The right thigh of a toy robot wears a make-believe radio set on its outer side. It is pure decoration, but a child will pick at it.
- The thigh is ABS and gently curved, bulging to 16.9 mm from the leg's seam.
- Through its wall of 1.8 mm go two round holes of 3.06 mm, 11 and 33 mm below the hip axis and 2.5 mm ahead of it, square to the seam.
- The radio should show a dial, a ribbed case and side wings, and its body should lie on the thigh without a gap.
- It must withstand a pull of 67 N; no fastener may show.
- The moulding should need no slides.
- Quantity: 100,000 a year.

Two pegs of 3 mm, 2.9 mm long, are cemented into the thigh's holes. At 67 N the pegs see 67/(2 × 7.07) = 4.7 MPa and the cement, in a wall of 1.8 mm, about 2 MPa. ABS on ABS bonds well, so the ornament is moulded in the same plastic.

That is for a pull in line with the pegs. Flat wings would stand over 2 mm clear of the thigh at their tips, and a finger could get under them. A pull there, 16 mm from the pegs, would tip the radio over the case's far edge, 7.3 mm beyond them, and the pegs would carry 67 × (16 + 7.3)/7.3 = 214 N: 15 MPa in the ABS, which it bears, but 6.3 MPa in the cement, which should not be counted on for more than about 5. So the wings' sides run down to the thigh, with walls of 1.4 mm, and their edges are cemented too. Each outer edge is 20 mm long, of which a groove round the thigh takes 1.4 mm, and holds right under the pull at 67/(18.6 × 1.4) = 2.6 MPa, even without the pegs.

The back is cut to the thigh's own curve with 0.06 mm for play, so dial, case, foot and wings lie close. All are hollow with walls of 1.4 mm, against sink marks on the face. Two posts inside carry the pegs. Solid wings would be 5 to 6 mm thick at their outer edges, and a solid cap on the foot 3.6 mm; these would sink. So the wings are cored from behind, and the foot's hollow rises 2.2 mm further into the cap, narrowing with the cap's slope to about 6 mm across; straight up, it would leave only 0.1 mm of wall at the slope. Faint marks may remain at the wings' narrow bars and studs, still up to 3.7 mm thick, on the dial's knob, into which the upper post runs, and over the lower post.

The shapes follow each other down the leg: a round dial of about 13 mm at the top, the case with three bars, and an eight-sided foot below. All narrow outward. The wings spread 16 mm to each side and are the widest outline, so the mould parts there and opens straight along the pegs.

The model, in build123d:

```python
"""Thigh radio. The ornament of the right thigh, from the hip axis in the leg's parting."""

import math
from bisect import bisect
from itertools import accumulate
from build123d import *

def polar(r, angle, at=(0, 0)):
    return at[0] + r * math.cos(math.radians(angle)), at[1] + r * math.sin(math.radians(angle))


def slope(angle):
    return math.tan(math.radians(angle))


HANDS = (1, -1)  # right, left
THIN = 1.4
DRAFT, RIB_DRAFT = 1.2, 0.6
SEAM = 0.01
SPANS = 14
PEG_D, PEG_L, PEG_GLUE = 3, 2.9, 0.06  # cemented pegs and their play
THIGH = [(-51.5, 15.4, -15, 23, 3.2), (-40, 16.2, -17.5, 25, 3.2), (-24, 16.7, -19.7, 26, 3.2), (-12, 16.9, -19, 24.5, 3), (-6, 16.2, -17.5, 22, 2.8), (-1, 13.6, -15.3, 20.2, 2.7), (3.5, 10.2, -13, 19, 2.6), (8, 8.5, -10.5, 18.5, 2.6)]
ORNAMENT_PEGS = [(2.5, -11), (2.5, -33)]
CUT = Mode.SUBTRACT
UPRIGHT_X = Plane((0, 0, 0), x_dir=(0, 0, 1), z_dir=(-1, 0, 0))  # rows rise; the halves are left and right


def spot(axis, u, v, w):
    """The point w along an axis, at u, v on the other two in the order x, y, z."""
    return Vector(*{"x": (w, u, v), "y": (u, w, v), "z": (u, v, w)}[axis])


def rect(u0, u1, v0, v1):
    return [(u0, v0), (u1, v0), (u1, v1), (u0, v1)]


def ngon(count, flats, at=(0, 0), turn=0):
    return [polar(flats / 2 / math.cos(math.pi / count), turn + 360 * k / count, at) for k in range(count)]


def contour(corners, place, r=0, inset=0):
    """A closed wire through corners (u, v) or (u, v, radius), set in by inset; place(u, v) puts it in space."""
    points = [Vector(c[0], c[1]) for c in corners]
    hand = math.copysign(1, sum(a.cross(b).Z for a, b in zip(points, points[1:] + points[:1])))
    runs = []
    for k, corner in enumerate(corners):
        come, go = (points[k] - points[k - 1]).normalized(), (points[(k + 1) % len(points)] - points[k]).normalized()
        bend = math.atan2(come.cross(go).Z, come.dot(go))
        left = Vector(-(come + go).Y, (come + go).X).normalized()
        point = points[k] + left * (hand * inset / math.cos(bend / 2))
        radius = corner[2] if len(corner) > 2 else r
        if radius:
            radius = max(radius - inset * math.copysign(1, bend * hand), 0.1)
            back = radius * math.tan(abs(bend) / 2)
            runs.append([point - come * back, point + left * math.copysign(radius / math.cos(bend / 2) - radius, bend), point + go * back])
        else:
            runs.append([point])
    runs, edges = [[place(p.X, p.Y) for p in run] for run in runs], []
    for run, after in zip(runs, runs[1:] + runs[:1]):
        edges += [Edge.make_three_point_arc(*run)] if len(run) > 1 else []
        edges += [Edge.make_line(run[-1], after[0])] if (run[-1] - after[0]).length > 1e-5 else []
    return Wire(edges)


def prism(axis, corners, a, b, draft=0, r=0, inset=0):
    """An outline extruded along an axis from a to b, narrowing by draft."""
    def sketch(level, more=0):
        return Face(contour(corners, lambda u, v: spot(axis, u, v, level), r, inset + more))

    with BuildPart() as feature:
        if draft:
            loft([sketch(a), sketch(b, abs(b - a) * slope(draft))], ruled=True)
        else:
            extrude(sketch(a), amount=abs(b - a), dir=spot(axis, 0, 0, b - a).normalized())
    return feature.solid()


def rod(axis, d, at, a, b, draft=0):
    """A round pin or hole along an axis from a to b, d across at a, narrowing by draft."""
    plane, length = Plane(spot(axis, *at, a), x_dir=spot(axis, 0.6, 0.8, 0), z_dir=spot(axis, 0, 0, b - a)), abs(b - a)
    return Solid.make_cone(d / 2, d / 2 - length * slope(draft), length, plane) if draft else Solid.make_cylinder(d / 2, length, plane)


def turned(axis, profile, at=(0, 0), r=0):
    """A profile of (radius, height) or (radius, height, corner radius) revolved about an axis."""
    sketch = Face(contour(profile, lambda radius, w: spot(axis, at[0] + 0.6 * radius, at[1] + 0.8 * radius, w), r))
    with BuildPart() as feature:
        revolve(sketch, Axis(spot(axis, *at, 0), spot(axis, 0, 0, 1)))
    return feature.solid()


def beyond(axis, side, at=SEAM):
    """All that lies on one side of a parting plane, from at on."""
    return prism(axis, rect(-300, 300, -300, 300), side * at, side * 300)


def union(*solids):
    return solids[0].fuse(*solids[1:]) if len(solids) > 1 else solids[0]


def height(shape, axis, at, side):
    """Where a line along an axis leaves a shape on that side."""
    way = spot(axis, 0, 0, 1)
    return side * max(side * p.dot(way) for p, _ in shape.find_intersection_points(Axis(spot(axis, *at, 0), way)))


def half_outline(x, y0, y1, z0, z1, n, side, lean_by, tilt):
    """Half an outline across X at x: y0 to y1 wide at the parting, as high as z1 or z0. n: 2 an ellipse, 6 nearly square."""
    y, half, high = (y0 + y1) / 2, (y1 - y0) / 2, z1 if side > 0 else z0
    lean = min(lean_by * abs(high), 0.6 * half)
    turns = [k * math.pi / 400 for k in range(401)]
    rise = [abs(math.sin(t)) ** (2 / n) if 0 < k < 400 else 0 for k, t in enumerate(turns)]
    fine = [Vector(x - tilt * abs(high) * r, y + (half - lean * r) * math.copysign(abs(math.cos(t)) ** (2 / n), math.cos(t)), high * r) for t, r in zip(turns, rise)]
    run = [0, *accumulate((b - a).length for a, b in zip(fine, fine[1:]))]
    spots = [(bisect(run, s := run[-1] * k / SPANS) - 1, s) for k in range(1, SPANS)]
    points = [fine[0], *(fine[i] + (fine[i + 1] - fine[i]) * ((s - run[i]) / (run[i + 1] - run[i])) for i, s in spots), fine[-1]]
    ways = [Vector(-way * tilt * abs(high), -lean, way * high).normalized() * (run[-1] / SPANS) for way in (1, -1)]
    return Wire([Edge.make_spline(points, ways, parameters=list(range(SPANS + 1)), scale=False), Edge.make_line(fine[-1], fine[0])])


def rounded(row, depth, how):
    """Rows that close an end over depth: as a "dome", or "flat" with an edge of that radius."""
    x, y0, y1, z0, z1, n = row
    y, out = (y0 + y1) / 2, []
    for f in (0.2, 0.3, 0.4, 0.5, 0.6, 0.7, 0.8, 0.87, 0.93, 0.97, 0.99, 1):
        k, edge = (f, 0) if how == "dome" else (1, abs(depth) * (1 - f))
        out.append((x + depth * (1 - math.sqrt(1 - f * f)), y + (y0 - y) * k + edge, y + (y1 - y) * k - edge, z0 * k + edge, z1 * k - edge, n))
    return out


def even(rows, count):
    """Rows at even steps, on curves that pass through the given ones and never overshoot them."""
    steps = [math.hypot(b[0] - a[0], max(abs(v - u) for u, v in zip(a[1:5], b[1:5]))) for a, b in zip(rows, rows[1:])]
    rates = [[(v - u) / h for u, v in zip(a, b)] for a, b, h in zip(rows, rows[1:], steps)]
    slopes = [rates[0], *([2 * p * q / (p + q) if p * q > 0 else 0 for p, q in zip(a, b)] for a, b in zip(rates, rates[1:])), rates[-1]]
    out = []
    for i in range(count):
        s, k = i * sum(steps) / (count - 1), 0
        while k < len(steps) - 1 and s > steps[k]:
            s, k = s - steps[k], k + 1
        t, h = s / steps[k], steps[k]
        out.append([(1 + 2 * t) * (1 - t) ** 2 * a + t * (1 - t) ** 2 * h * p + t * t * (3 - 2 * t) * b + t * t * (t - 1) * h * q for a, b, p, q in zip(rows[k], rows[k + 1], slopes[k], slopes[k + 1])])
    return out


def laid(rows, wall, start, end, count):
    """The rows set in by wall, with their ends closed; the room behind an open end runs out past it."""
    rate = lambda k, i: (rows[min(k + 1, len(rows) - 1)][i] - rows[max(k - 1, 0)][i]) / (rows[min(k + 1, len(rows) - 1)][0] - rows[max(k - 1, 0)][0])
    rows = [(r[0], *(r[i] + wall * math.hypot(1, rate(k, i)) * (1 if i % 2 else -1) for i in range(1, 5)), *r[5:]) for k, r in enumerate(rows)]
    for way, how in ((1, start), (-1, end)):
        first, rest = (rows[0], rows[1:]) if way > 0 else (rows[-1], rows[-2::-1])
        first = (first[0] + way * (wall if how else -abs(wall) / 2), *first[1:])
        rows = ((rounded(first, way * max(how[0] - wall, 1), how[1]) if how else [first]) + rest)[::way]
    return even(rows, count)


def body(rows, side, wall=0, start=None, end=None, at=Plane.XY, count=20, draft=DRAFT):
    """Half of a smooth solid along X through rows (x, y0, y1, z0, z1, n), on one side of the parting z = 0, with draft all round.
    start, end: (depth, "dome" or "flat"), or None for a square end. With wall: the room inside; a negative wall gives a raised skin."""
    rows = laid(rows, wall, start, end, count)
    near = [(rows[max(k - 1, 0)], rows[min(k + 1, count - 1)]) for k in range(count)]
    steep = [min(math.hypot(1, max(abs(b[1] - a[1]), abs(b[2] - a[2])) / (b[0] - a[0])), 4) for a, b in near]
    fan = [2 * (r[0] - rows[0][0]) / (rows[-1][0] - rows[0][0]) - 1 for r in rows]
    whole = Solid.make_loft([at * half_outline(*r, side, slope(draft) * s, slope(DRAFT) * f) for r, s, f in zip(rows, steep, fan)])
    return whole if wall > 0 else (whole & (at.location * beyond("z", side))).solid()


def deep(rows):
    """Rows (z, half width, back, front, n) of a body that is parted into left and right."""
    return [(z, back, front, -half, half, n) for z, half, back, front, n in rows]


def peg(axis, at, seat, way):
    """A peg that is cemented into a hole, from its seat on."""
    r, tip = PEG_D / 2, seat + way * PEG_L
    return turned(axis, [(0, seat - way), (r, seat - way), (r, tip - way * 0.3), (r - 0.3, tip), (0, tip)], at)


def thigh(side, wall=0):
    return body(deep(THIGH), -side, wall, (2, "flat"), (2.5, "flat"), UPRIGHT_X, 26)


def ornament_room(room):
    """The hollow of an ornament, round the posts of its pegs, and the thigh that it lies on."""
    return [room.cut(*(rod("x", PEG_D + 0.5, at, 10, 30, -RIB_DRAFT) for at in ORNAMENT_PEGS)), thigh(1, -PEG_GLUE)]


def ornament_pegs():
    return [peg("x", at, height(thigh(1), "x", at, 1) - 0.1, -1) for at in ORNAMENT_PEGS]


def radio_form(wall=0):
    """A dial, a ribbed case and an eight-sided foot."""
    y = ORNAMENT_PEGS[0][0]
    case = prism("z", [(10, y - 7.5), (24.6, y - 7, 3), (26.4, y, 6), (24.6, y + 7, 3), (10, y + 7.5)], -36, -17, inset=wall)
    return union(rod("x", 13.4 - 2 * wall, (y, -11), 10 - wall, 25.7 - wall, 2), case & prism("x", rect(-20, 20, -36 + wall, -17 - wall), 9 - wall, 30, DRAFT),
                 prism("x", ngon(8, 13.6, (y - 1, -41.3), 22.5), 10 - wall, 25 - wall, 2, inset=wall), prism("x", rect(y - 4.5, y + 4.5, -40, -12), 10 - wall, 23.5 - wall, DRAFT, inset=wall))


def wing(hand, wall=0):
    """A wing beside the case; with wall, the room inside. It starts within the thigh, which trims the edge that is cemented to it."""
    y = ORNAMENT_PEGS[0][0]
    return prism("x", [(y + hand * 5.6, -16), (y + hand * 10, -13.3), (y + hand * 16, -16), (y + hand * 14.5, -36), (y + hand * 5.6, -36)], 13, 20.5 - wall, 4, 0.9 + wall, wall)


y = ORNAMENT_PEGS[0][0]
with BuildPart() as radio:
    add(radio_form())
    # the dial's knob, the foot's cap, three bars, and a wing on each side
    add([turned("x", [(0, 25), (4.2, 25), (4.2, 26.5, 0.5), (3, 26.5), (2.8, 26), (2, 27.6, 2), (0, 27.6)], (y, -11)), prism("x", ngon(8, 11.5, (y - 1, -41.3), 22.5), 24.9, 27.2, 42)])
    add([prism("x", rect(y - 3.5, y + 3.5, z, z + 2), 24, 26.9, 5, 0.5) for z in (-31.5, -27.5, -23.5)])
    for hand in HANDS:
        add(wing(hand))
        add([prism("x", rect(y + hand * 9.3, y + hand * 12.3, -33, -18), 20, 22.2, 15, 1.4), turned("x", [(0, 20), (2.2, 20), (2.2, 22.8, 1.6), (0, 22.8)], (y + hand * 10.8, -20))])
    add(ornament_room(radio_form(THIN)), mode=CUT)
    # the wings' rooms, and the foot's, which rises into its cap
    add([*(wing(hand, THIN) for hand in HANDS), prism("x", ngon(8, 9.7, (y - 1, -41.3), 22.5), 23.5, 27.2 - THIN, 38)], mode=CUT)
    add(ornament_pegs())

result = radio.part
```
